Two AA cells lie side by side in a toy, pointing opposite ways. At one end of the bay, a single metal piece must join the minus end of one to the plus end of the other.

Datum: axis of its 2.2 mm screw and the boss's top; the cells lie toward +x, with their axes 18.4 mm below.

- Cell at y = -7.4: flat minus end at x = -0.4 to -1.7, depending on its length. It must be pressed with 2.5 to 7 N.
- Cell at y = +7.4: plus nub, up to 5.5 mm across. Two plastic shoulders, 6.1 to 6.4 mm apart, have their faces at x = -3.7.
- The bay's end wall is at x = -4.7.
- The bay's roof lies between boss and cells, 9.2 to 10.8 mm below the boss's top. It has a window for each leg: at y = -7.4 one 9.6 mm wide, from x = -4.6 to -0.2, and at y = +7.4 one 6 mm wide, from x = -4.6 to -3.0.
- If a child puts the second cell in backwards, its flat end must not touch metal.
- Up to 1.2 A.
- Yearly need: 20,000.

One end must push and the other must not be reached by a flat face, so the two legs differ.

The plus leg is stiff and straight. It is 5.4 mm wide, to lie between the shoulders, and its face is at x = -4.2. That is 0.5 mm behind the shoulders: a nub reaches it, a reversed cell's flat end doesn't. The end wall backs it 0.1 mm behind. It is 21 mm long, so that it covers the whole nub.

The minus leg is the spring, a leaf 9 mm wide and 17 mm long. The leaf alone would have 3.2 N/mm, but its bend and the foot, which is held only at the screw, give too: that leaves about 1.9 N/mm. Set 2.8 mm further than it sits, it presses with about 3 to 5.5 N over the range of cells. So the program draws it free, with a first bend of 108°. At 98.5°, the angle at which it sits on the longest cell, it would hardly touch even this cell. Free, its face reaches x = 1.15, so it is pressed back by 1.35 mm as it goes in through the roof's window, which is less than any cell does. A knee turns its tip away, so a cell that goes in minus end first slides in without catching. One pushed straight in would meet the tip, which stands at about x = -0.2 while the leaf is free.

Both legs hang from one foot with a screw hole between them. A notch in the foot separates their roots. The piece is stamped and bent from 0.4 mm phosphor bronze, nickel plated, and needs no joint.

The part in OpenSCAD (millimetres):

```openscad
// Bridge contact, drawn free. The longest cell presses its minus leg back by 2.8 mm.

$fn = 96;
eps = 0.1;

SMALL_CLEAR = 2.5;
CELL_PITCH = 14.8;
BAY_L = 54.2;
CONTACT_T = 0.4;
CONTACT_R = 0.8;
CONTACT_X = 22.3;
MINUS_W = 9.0;
MINUS_BENDS = [108.0, 35.0];  // free; on the longest cell the first is 98.5
MINUS_LEG = 17.0;
MINUS_TAIL = 4.5;
PLUS_W = 5.4;
PLUS_LEG = 21.0;
PLUS_X = BAY_L / 2 - 0.2 - CONTACT_T;

MINUS_Y = -CELL_PITCH / 2;
PLUS_Y = CELL_PITCH / 2;

// From the screw to where the legs' first bend begins.
foot = PLUS_X - CONTACT_X - CONTACT_R;
mid = CONTACT_R + CONTACT_T / 2;

function about(middle, size) = [middle - size / 2, middle + size / 2];

// A leg's centre line is a list of [point, heading], with points in x and z.
function ahead(heading) = [cos(heading), sin(heading)];
function left(heading) = [-sin(heading), cos(heading)];
function last(path) = path[len(path) - 1];

function straight(from, length) = [from[0] + length * ahead(from[1]), from[1]];

// A positive angle turns left, a negative one right.
function bend(from, angle) =
    let (steps = ceil($fn * abs(angle) / 360), r = sign(angle) * mid)
    [for (i = [0 : steps])
        let (heading = from[1] + angle * i / steps)
        [from[0] + r * (left(from[1]) - left(heading)), heading]];

module contact_outline() {
    minus = about(MINUS_Y, MINUS_W);
    plus = about(PLUS_Y, PLUS_W);
    polygon([
        [-foot, minus[0]], [3, minus[0]], [3, plus[1]], [-foot, plus[1]],
        [-foot, plus[0]], [-2.4, plus[0]], [-2.4, minus[1]], [-foot, minus[1]]
    ]);
}

module strip(path, width) {
    rotate([90, 0, 0])
        linear_extrude(width, center = true)
            polygon(concat(
                [for (p = path) p[0] + CONTACT_T / 2 * left(p[1])],
                [for (i = [len(path) - 1 : -1 : 0])
                    path[i][0] - CONTACT_T / 2 * left(path[i][1])]
            ));
}

start = [[-foot, CONTACT_T / 2], 180];
root = straight(start, -eps);  // inside the plate

plus_bend = bend(start, 90);
plus_path = concat([root], plus_bend, [straight(last(plus_bend), PLUS_LEG)]);

minus_bend = bend(start, MINUS_BENDS[0]);
knee = bend(straight(last(minus_bend), MINUS_LEG), -MINUS_BENDS[1]);
minus_path = concat([root], minus_bend, knee, [straight(last(knee), MINUS_TAIL)]);

union() {
    linear_extrude(CONTACT_T)
        difference() {
            contact_outline();
            circle(SMALL_CLEAR / 2);
        }
    translate([0, MINUS_Y, 0]) strip(minus_path, MINUS_W);
    translate([0, PLUS_Y, 0]) strip(plus_path, PLUS_W);
}
```
